The left cable gutter of a switchboard needs a front cover. It comes off whenever a breaker is changed.

All positions are left of the centre line, above the floor and behind the cabinet's front; the cover lies flush with that front. On the outside, the upright's edge is at 473. Its rebate floor is 24 deep, from 438 outward, with M6 threads at 452.5 and heights 620, 975, 1301 and 1658. On the inside, the front plates end at 323, but their earthing ears run on to 349, with faces 24 deep. Screw heads 5 high stand on the ears at 340. Behind them a rail, 25.5 deep, has M6 threads at 355 and heights 583 and 1697. The covers below and above end at 521 and start at 1763.

No finger may pass the edges, and the cover must be earthed. Indoors; 1,000 a year.

Both long edges find a seat 24 mm behind the front: the upright's rebate outside, the earthing ears inside. A pan 24 mm deep therefore stands on its own flanges and lies flush. It is cut by laser and bent from 1.5 mm steel, and at about 0.23 m² of sheet it weighs 2.7 kg.

It measures 138 × 1237 mm. That leaves 3 mm to the front plates and the upper cover, 2 mm to the lower one, and 9 mm to the upright, where the rebate closes the gap.

Four screws hold the outer edge. The inner edge has only two, 1114 mm apart, and its flange keeps it straight between them. All six holes are 9 mm, for screws with 8 mm shoulders that stop the heads before they dent the face. The inner two need shoulders 1.5 mm longer, because the rail lies deeper. Paint is masked under the heads for earthing.

The part in build123d (millimetres):

```python
"""Left gutter cover."""

from build123d import *

HEIGHT = 2286
COVER_T = 1.5
REBATE = 24
CLEAR_8 = 9
COVER_W, COVER_SCREW_X = 928, 452.5
GUTTER_Z, GUTTER_X = (523, 1760), 326
GUTTER_SCREW_Z, TRIM_SCREW_X, TRIM_SCREW_Z = (620, 975, 1301, 1658), 355, (583, 1697)
CUT, BOTH = Mode.SUBTRACT, (-1, 1)


def mean(pair):
    return (pair[0] + pair[1]) / 2


def span(pair):
    return pair[1] - pair[0]


def folded(points, t, plane=Plane.XY, radius=None):
    """The section of a folded sheet. The points run along one face, with the metal to their left; bends have one thickness inside unless given."""
    near, radius = [Vector(*p) for p in points], radius or t
    ways = [(b - a).normalized() for a, b in zip(near, near[1:])]
    lefts = [Vector(-w.Y, w.X) for w in ways]
    far = [p + (m + n) * (t / (1 + m.dot(n))) for p, m, n in zip(near, lefts[:1] + lefts, lefts + lefts[-1:])]
    with BuildSketch(plane) as section:
        Polygon(*near, *reversed(far), align=None)
        for k in range(1, len(ways)):
            inner, outer = (far[k], near[k]) if ways[k - 1].cross(ways[k]).Z > 0 else (near[k], far[k])
            fillet(section.vertices().sort_by_distance(inner)[0], radius)
            fillet(section.vertices().sort_by_distance(outer)[0], radius + t)
    return section.sketch


def circles(plane, spots, d):
    with BuildSketch(plane) as pattern:
        with Locations(*spots):
            Circle(d / 2)
    return pattern.sketch


def across(sketch, length, mode=Mode.ADD, draft=0):
    """Extrudes a sketch evenly to both sides of its plane."""
    extrude(sketch, amount=length / 2, both=True, taper=draft, mode=mode)


def pierce(sketch):
    """Cuts a sketch through all."""
    across(sketch, 2 * HEIGHT, CUT)


def pan(width, z, screws):
    """A cover with four flanges and open corners, about the middle of its face; screws are given by x from there, and z from the floor."""
    t, relief = COVER_T, 2 * (2 * COVER_T + 1)
    with BuildPart() as cover:
        across(folded([(-width / 2, REBATE), (-width / 2, 0), (width / 2, 0), (width / 2, REBATE)], t), span(z) - relief)
        across(folded([(REBATE, span(z) / 2), (0, span(z) / 2), (0, -span(z) / 2), (REBATE, -span(z) / 2)], t, Plane.YZ), width - relief)
        pierce(circles(Plane.XZ, [(x, up - mean(z)) for x, up in screws], CLEAR_8))
    return cover.part


def edge_screws(heights, sides=BOTH):
    return [(s * COVER_SCREW_X, z) for s in sides for z in heights]


def gutter_screws(side):
    return edge_screws(GUTTER_SCREW_Z, [side]) + [(side * TRIM_SCREW_X, z) for z in TRIM_SCREW_Z]


GUTTER_SPAN = (GUTTER_X, COVER_W / 2)
side = -1

result = pan(span(GUTTER_SPAN), GUTTER_Z, [(x - side * mean(GUTTER_SPAN), z) for x, z in gutter_screws(side)])
```
